The beam across the chest of a two-armed robot joins the lift column below to the shoulder boss above, whose seats lie 120 mm apart. From the beam's centre, the column's plate takes four M8 screws at 45 mm along and 20 mm across, the boss takes four M6 screws at 20 and 20 mm, and a block on each end takes four M8 screws at 20 mm across and 40 mm up and down; the ends must stay within 95 mm of the centre. When both shoulder drives peak, the boss tips forward with 165 N m; technicians will also fix more gear to front and back without drilling, and 50 beams are needed a year.

The screw positions fit a 40 mm grid, and gear is to be added without drilling. That points to a slotted 6063-T6 extrusion, 80 x 120 mm, sawn to 165 mm. No die is needed.

Front and back have three slots each, top and bottom two, all for slot 8 nuts. The boss and the column's plate use the slots at 20 mm from the middle, so no hole goes through the walls.

The section has 6.8 mm cores on the same grid. The four outer ones at each end are tapped M8, 18 mm deep, and take the end blocks.

For the tipping moment I take the edge of the beam's flat top as pivot, where the 4 mm corner begins, 56 and 16 mm from the two rows of nuts. The far nuts each see 165 / 0.121 m = 1.36 kN. A 20 mm nut bears on two lips 4.5 mm thick, so they shear at 1,360 / 180 mm² = 8 MPa. Bending counts for more: the nut is 15 mm wide and presses on each lip 4.2 mm from its root, which gives 680 N x 4.2 mm / 67.5 mm³ = 42 MPa. 6063-T6 yields at about 170 MPa. Tightening the screws loads the same lips, so their torque stays within what the profile's maker allows.

The part in CadQuery (millimetres):

```python
"""Torso profile."""

import cadquery as cq

CORE = {2: 1.6, 2.5: 2.05, 3: 2.5, 4: 3.3, 5: 4.2, 6: 5, 8: 6.8}
TORSO_L = 165
TORSO_D = 80
TORSO_H = 120
GRID = 40  # slot 8 profile system
BOTH = (-1, 1)


def bar(width, height, radius):
    """A bar with rounded corners, as long as the torso."""
    return cq.Workplane("YZ").rect(width, height).extrude(TORSO_L / 2, both=True).edges("|X").fillet(radius)


half = [(4.1, 1), (4.1, -4.5), (10, -4.5), (10, -7), (4.5, -12.3)]  # slot 8
slot = (
    cq.Workplane("YZ")
    .polyline(half[::-1] + [(-u, v) for u, v in half])
    .close()
    .extrude(TORSO_L / 2, both=True)
)

p = bar(TORSO_D, TORSO_H, 4)
for i in BOTH:
    side = slot.rotate((0, 0, 0), (1, 0, 0), -90 * i)
    for k in (-1, 0, 1):
        p = p.cut(side.translate((0, i * TORSO_D / 2, k * GRID)))
for j in BOTH:
    side = slot.rotate((0, 0, 0), (1, 0, 0), 90 - 90 * j)
    for i in BOTH:
        p = p.cut(side.translate((0, i * GRID / 2, j * TORSO_H / 2)))

p = p.cut(bar(22, TORSO_H - 26, 4))
for j in BOTH:
    p = p.cut(bar(TORSO_D - 10, 12, 3).translate((0, 0, j * GRID / 2)))
    p = p.cut(bar(44, 24, 5).translate((0, 0, j * GRID / 2)))

cores = cq.Workplane("YZ").rarray(GRID, GRID, 2, 3).circle(CORE[8] / 2).extrude(TORSO_L / 2, both=True)
p = p.cut(cores)

# M8 threads, 18 deep, in the corner cores at both ends
for i in BOTH:
    threads = (
        cq.Workplane("YZ", origin=(i * TORSO_L / 2, 0, 0))
        .rarray(GRID, 2 * GRID, 2, 2)
        .circle(8 / 2)
        .extrude(-i * 18)
    )
    p = p.cut(threads)

result = p
```
